Forty small supports a year, please, eight for each robot. They hold the removable cover of a chain drive at its distance from the leg behind it.

Datum is the outer face of the leg's steel plate, 3 mm thick. The inner face of the cover's aluminium side sheet, 2.28 mm thick, is 67.7 mm out. The sheet has a 6 mm hole at each support, and M5 button screws 10 mm long go in from outside. The cover comes off whenever the chain is tensioned, so the threads must last.

Two of the four supports in a leg stand between the chain's runs, where the nearest link is 27 mm from the support's axis. These two also pass through a second steel plate, 7.9 mm thick, that lies on the first and will be drilled to suit. The load is the light cover, and now and then a boot or a stone. Chain oil and damp are present.

A plain round post does all that is asked. I turn it from mild steel bar, because it has to be welded to the steel leg and because a steel thread outlasts an aluminium one when the cover comes off often.

The length is 67.68 mm, so the side sheet lies on the end faces without being drawn in. A diameter of 12 mm leaves 3.5 mm of wall round the M5 thread and gives the 6 mm hole in the sheet a rim to rest on. Between the chain's runs it still keeps 21 mm from the links.

The outer end is tapped 12 mm deep. The screw reaches 7.7 mm in, so it cannot bottom before it clamps. Both ends have a 0.5 mm chamfer, which helps the post into the second plate. It is powder-coated with the leg.

The part in CadQuery (millimetres):

```python
"""Pillar."""

import cadquery as cq

SKIN = 2.28
SHEET = 3.04
LEG_IN = 660
LEG_OUT = 733
PILLAR_D, PILLAR_L = 12, LEG_OUT - SKIN - LEG_IN - SHEET
PILLAR_TAP_DEPTH = 12

pillar = (
    cq.Workplane("XY")
    .circle(PILLAR_D / 2)
    .extrude(PILLAR_L)
    .edges("%CIRCLE")
    .chamfer(0.5)
    .faces(">Z")
    .workplane(origin=(0, 0, PILLAR_L))
    .hole(2 * 2.5, PILLAR_TAP_DEPTH)
)

result = pillar
```
